- Two racks on opposite sides turn this part through 190 degrees in 34.8 mm of travel. Each pushes with up to 294 N; at a stop both push the same way.
- Tilt on the table puts 266 N sideways on the lower bearing, and the racks at a stop add 339 N.
- Datum: its lower end, on the axis.
- Racks: module 1.5, 20 degrees, datum line 11.25 mm from the axis, tips at 9.75 mm; middle at height 18, up to 20.3 mm tall.
- Room round the teeth: 27 mm diameter.
- Lower bearing: 17 mm bore, 5 mm wide, from height 0; inner ring 19.9 mm outside. The pinion must slide out of it.
- Upper end: a flange with a 13 mm hexagonal hole, heights 32.2 to 41.5, to be held without play. The hole's flats face six table screws, the first 15 degrees clockwise from a tooth's middle, seen from above. Its lower mouth is countersunk at 90 degrees to 15.2 mm, which clears a fillet at the hexagon's foot.
- An 8 mm tube passes through the middle.
- Runs in grease; 10,000 a year.

Travel and swing fix the pitch radius: 34.8 / 3.316 = 10.5 mm, so module 1.5 gives 14 teeth. That few would be undercut at 20 degrees without a shift. I use 0.5, which also sets the datum lines at 10.5 + 0.75 = 11.25 mm. The tips reach 12.75 mm, inside the 13.5 mm room.

A 10 mm hole passes the tube and leaves 4.4 mm under the tooth roots. The teeth are long enough to cover the racks, and both the journal below and the hexagon above are smaller than the root circle. A hob can therefore run clear through.

The hexagon is 13.04 mm across flats, 0.04 mm tight. As a 13 mm tube it sees 22 MPa from 6.2 N m of torque and 68 MPa from 9.6 N m of bending, tilt and stop together. The steel is quenched and tempered 42CrMo4, with the teeth induction hardened. The journal is ground to 16.99 mm to slide in its bearing, and its shoulder stands 0.3 mm clear.

The model, in FreeCAD:

```python
"""Pinion."""

import math
import FreeCAD as App
import Part
from FreeCAD import Vector

EDGE = 0.3
LEAD = 0.5
TOP_BEARING_Z = 38
LOW_BEARING, LOW_BEARING_Z = (17, 26, 5, 19.9), 4  # 6803, in which the pinion floats
JOURNAL_D = LOW_BEARING[0] - 0.01
JOURNAL_L = LOW_BEARING[2] + 0.3  # its shoulder stands clear of the lower bearing
MODULE, TEETH, SHIFT, PRESSURE_ANGLE, BACKLASH = 1.5, 14, 0.5, 20, 0.06
PITCH_R = MODULE * TEETH / 2
TIP_R, ROOT_R = PITCH_R + MODULE * (1 + SHIFT), PITCH_R - MODULE * (1.25 - SHIFT)
UNDERCUT_W, UNDERCUT_DEPTH = 1.1, 0.2  # where the grinding wheel runs out
FLANGE_Z = 45.5
COLLAR_T = 1.8
FLANGE_H = FLANGE_Z - TOP_BEARING_Z + COLLAR_T
TEETH_FROM, TEETH_TO, SHOULDER_D = 6, FLANGE_Z - FLANGE_H - LOW_BEARING_Z, 19.5
HEX_FLATS, HEX_TIGHT, HEX_CORNERS, HEX_FILLET, HEX_LEAD = 13, 0.04, 14.4, 0.4, 1
PINION_H = TEETH_TO + FLANGE_H - 0.2  # the hexagon ends under the flange's face
HOLLOW_D = 10
TABLE_SCREWS = 6
TABLE_SCREW_ANGLE = -15

ORIGIN, AXIS_Z = Vector(0, 0, 0), Vector(0, 0, 1)


def polar(r, degrees):
    return r * math.cos(math.radians(degrees)), r * math.sin(math.radians(degrees))


PINION_UNDERCUT = (LOW_BEARING[0] / 2 - UNDERCUT_DEPTH, JOURNAL_L - UNDERCUT_W)


def turned(profile):
    """The solid that a list of (radius, z) sweeps about z."""
    points = [Vector(r, 0, z) for r, z in profile]
    return Part.Face(Part.makePolygon(points + points[:1])).revolve(ORIGIN, AXIS_Z, 360)


def pinion_profile():
    """(radius, z) of the blank from its lower end up: journal, shoulder, teeth, and the spigot for the flange."""
    journal, spigot = JOURNAL_D / 2, HEX_CORNERS / 2
    return [(journal - LEAD, 0), (journal, LEAD), (journal, JOURNAL_L), (SHOULDER_D / 2, JOURNAL_L), (SHOULDER_D / 2, TEETH_FROM), (TIP_R - 1, TEETH_FROM), (TIP_R, TEETH_FROM + 1),
            (TIP_R, TEETH_TO - EDGE), (TIP_R - EDGE, TEETH_TO), (spigot, TEETH_TO), (spigot, PINION_H - HEX_LEAD), (spigot - HEX_LEAD, PINION_H)]


def tooth_gap():
    """The gap between two involute teeth, about the x axis."""
    angle = math.radians(PRESSURE_ANGLE)
    base_r = PITCH_R * math.cos(angle)
    at_pitch = (math.pi * MODULE / 2 - 2 * SHIFT * MODULE * math.tan(angle) + BACKLASH) / (2 * PITCH_R)

    def flank(r):
        slope = math.acos(min(base_r / r, 1))
        return polar(r, math.degrees(at_pitch + math.tan(slope) - slope - math.tan(angle) + angle))

    points = [flank(base_r + (TIP_R + 0.3 - base_r) * k / 5) for k in range(6)]
    left = [Vector(x, y, 0) for x, y in points]
    right = [Vector(x, -y, 0) for x, y in points]
    root_y = flank(ROOT_R)[1]
    root_left, root_right = Vector(ROOT_R, root_y, 0), Vector(ROOT_R, -root_y, 0)
    top = Vector(TIP_R + 0.3, 0, 0)
    left_flank, right_flank = Part.BSplineCurve(), Part.BSplineCurve()
    left_flank.interpolate(left[::-1])
    right_flank.interpolate(right)
    return Part.Face(Part.Wire([
        Part.makeLine(root_left, root_right),
        Part.makeLine(root_right, right[0]),
        right_flank.toShape(),
        Part.makeLine(right[-1], top),
        Part.makeLine(top, left[-1]),
        left_flank.toShape(),
        Part.makeLine(left[0], root_left),
    ]))


def undercut(place):
    r, z = place
    return turned([(r, z), (r + 1, z), (r + 1, z + UNDERCUT_W), (r, z + UNDERCUT_W)])


bore = HOLLOW_D / 2
blank = turned(pinion_profile() + [(bore + EDGE, PINION_H), (bore, PINION_H - EDGE), (bore, LEAD), (bore + LEAD, 0)])

flat_x = (HEX_FLATS + HEX_TIGHT) / 2
flat = Part.makeBox(2, HEX_FLATS, FLANGE_H, Vector(flat_x, -HEX_FLATS / 2, TEETH_TO))
flat = flat.makeFillet(HEX_FILLET, [e for e in flat.Edges if abs(e.CenterOfMass.x - flat_x) < 1e-3 and abs(e.CenterOfMass.z - TEETH_TO) < 1e-3])

pinion = blank.makeFillet(HEX_FILLET, [e for e in blank.Edges if isinstance(e.Curve, Part.Circle) and abs(e.Curve.Radius - HEX_CORNERS / 2) < 1e-3 and e.Curve.Center.z < TEETH_TO + 1])
pinion = pinion.cut(undercut(PINION_UNDERCUT))
for i in range(TABLE_SCREWS):
    pinion = pinion.cut(flat.rotated(ORIGIN, AXIS_Z, TABLE_SCREW_ANGLE + i * 360 / TABLE_SCREWS))
pinion = pinion.removeSplitter()

gap = tooth_gap().extrude(Vector(0, 0, TEETH_TO - JOURNAL_L)).translated(Vector(0, 0, JOURNAL_L))
for i in range(TEETH):
    pinion = pinion.cut(gap.rotated(ORIGIN, AXIS_Z, (180 + i * 360) / TEETH))

result = pinion.removeSplitter()
Part.show(result)
```
